Cell bays of a toy and its remote need a terminal at each end of the row of AA cells.
- Datum: the bay's floor. The cell's axis lies 7.4 mm above it; the bay is 14.8 mm deep.
- The terminal stands against the bay's end wall. Cells lie 14.7 mm apart, and a neighbouring terminal may stand beside this one at the same pitch. They must never touch.
- The bay is 55.7 mm long for a cell of up to 50.5 mm and a coil spring at one end, which presses with 5 N.
- In some places that spring, 4.6 mm across, is soldered to this piece.
- The floor is 1.5 mm thick and has a slit, 3.7 x 0.6 mm, at the foot of the wall.
- A wire, 0.9 mm over its insulation, is soldered on behind the floor. Up to 1.5 A.
- It must stay put when cells are pulled out, and resist damp hands.
- 400,000 a year.

The wall behind carries the 5 N, so the terminal can be a plain flat plate and the coil does the springing. I stamp it from 0.5 mm mild steel, which solders well and costs little. Nickel plating keeps the contact face clean.

The plate is 11 mm wide, which leaves 3.7 mm to a neighbour at 14.7 mm pitch. It is 12 mm high, so it covers the cell's axis and stays below the mouth of the bay. The corners are rounded for fingers.

A tab, 3.5 mm wide and 4.5 mm long, goes down through the slit. About 3 mm comes out behind the floor, where it is bent over by 45 degrees. That locks the plate without a screw or glue. The tab has a 1.2 mm hole for the stripped end of the wire, which holds the joint while it is soldered.

Blank and hole come from one compound die. The bend is made when the plate is in its bay.

The part in FreeCAD (millimetres):

```python
"""End contact. A stiff plate; a coil, on this plate or at the cell's other end, presses. Its tab is bent over under the floor of the bay.
y = 0 is the bay's floor and +y points to its mouth; the face z = 0 stands against the end wall"""

import math
import FreeCAD as App
import Part
from FreeCAD import Vector

CONTACT_T = 0.5
CONTACT_W = 11
CONTACT_H = 12
TAB_W = 3.5
TAB_L = 4.5
TAB_HOLE = 1.2
TAB_HOLE_AT = 1.6 - TAB_L
TAB_BEND = 1.3
TAB_RADIUS = 0.4
TAB_ANGLE = 45


def rounded(plate, y, radius):
    """A plate with its two corners at y rounded."""
    corners = [e for e in plate.Edges
               if e.BoundBox.ZLength > CONTACT_T / 2 and abs(e.CenterOfMass.y - y) < 0.01]
    return plate.makeFillet(radius, corners)


allowance = math.radians(TAB_ANGLE) * (TAB_RADIUS + CONTACT_T / 2)
bend_at, bend_dir = Vector(0, -TAB_BEND, CONTACT_T + TAB_RADIUS), Vector(-1, 0, 0)

# flat plate, with the tab's root up to the bend
plate = Part.makeBox(CONTACT_W, CONTACT_H, CONTACT_T, Vector(-CONTACT_W / 2, 0, 0))
plate = rounded(plate, 0, 1)
plate = rounded(plate, CONTACT_H, 1.5)
root = Part.makeBox(TAB_W, TAB_BEND, CONTACT_T, Vector(-TAB_W / 2, -TAB_BEND, 0))

# bend
section = Part.Face(Part.makePolygon([
    Vector(-TAB_W / 2, -TAB_BEND, 0),
    Vector(TAB_W / 2, -TAB_BEND, 0),
    Vector(TAB_W / 2, -TAB_BEND, CONTACT_T),
    Vector(-TAB_W / 2, -TAB_BEND, CONTACT_T),
    Vector(-TAB_W / 2, -TAB_BEND, 0),
]))
bend = section.revolve(bend_at, bend_dir, TAB_ANGLE)

# end of the tab, made flat and then turned about the bend
tab_end = allowance - TAB_L
tab = Part.makeBox(TAB_W, -TAB_BEND - tab_end, CONTACT_T, Vector(-TAB_W / 2, tab_end, 0))
tab = rounded(tab, tab_end, 0.8)
tab = tab.cut(Part.makeCylinder(TAB_HOLE / 2, CONTACT_T + 2, Vector(0, TAB_HOLE_AT + allowance, -1)))
tab = tab.rotated(bend_at, bend_dir, TAB_ANGLE)

result = plate.fuse([root, bend, tab]).removeSplitter()
Part.show(result)
```
